The arm of a manipulator ends in a short neck over its shoulder bearing. Two steel side plates, each 7.94 mm thick and 160 mm long there, run down from a cross tube to a round seat. Front and back of the neck are open; this piece closes one of them.

Datum: seat's top face, under the tube's axis.

- Side plates: 174.1 mm apart inside.
- Cross tube: 203.2 mm outside, its lowest line touching the datum face.
- Arm's belly plate: 7.94 mm thick, butting against the outer face of the front piece, 14 to 22 mm above the datum. It closes the arm from below.
- The piece may reach 80 mm from the axis, to the ends of the side plates.
- The neck carries 9.3 kNm of bending along the arm, at every door.
- All joints are made from outside.
- 24 a year.

With the side plates alone, the neck's section has 5.4 million mm⁴, and 9.3 kNm would stress its edges to 137 MPa, too much for welds loaded at every door. Material pays best at the ends, far from the axis. Two webs 12.7 mm thick, with their outer faces at 80 mm, raise the section to 29 million mm⁴ and bring the stress down to about 25 MPa.

The rest follows from the gap. The web is 174.1 mm long, to fit between the side plates. It is 25.5 mm high, so its inner top edge just touches the round tube. At the outer face the tube has already curved 13 mm further up, and that open wedge takes a deep weld from outside without any bevel on the web. On the front web the arm's belly plate ends up below the wedge and shuts it inside the arm, so this seam must be welded before the belly plate goes in.

So it is a plain rectangle, laser-cut from S355 like its neighbours.

The model, in FreeCAD:

```python
"""Shoulder web, drawn lying flat: x runs up from the seat's top face, y across the neck from its middle,
and z outward from the web's inner face, which stands 67.3 mm from the axis."""

import math
import FreeCAD as App
import Part
from FreeCAD import Vector

T8 = 7.94
T13 = 12.7
SWING_W = 190
SWING_INSIDE = SWING_W - 2 * T8
CROSS_TUBE = 203.2
SHOULDER_FOOT = 80
SHOULDER_WEB_H = CROSS_TUBE / 2 - math.sqrt((CROSS_TUBE / 2) ** 2 - (SHOULDER_FOOT - T13) ** 2)


def flat_bar(length, width, thickness):
    return Part.makeBox(length, width, thickness, Vector(0, -width / 2, 0))


def make_shoulder_web():
    return flat_bar(SHOULDER_WEB_H, SWING_INSIDE, T13)


result = make_shoulder_web()
Part.show(result)
```
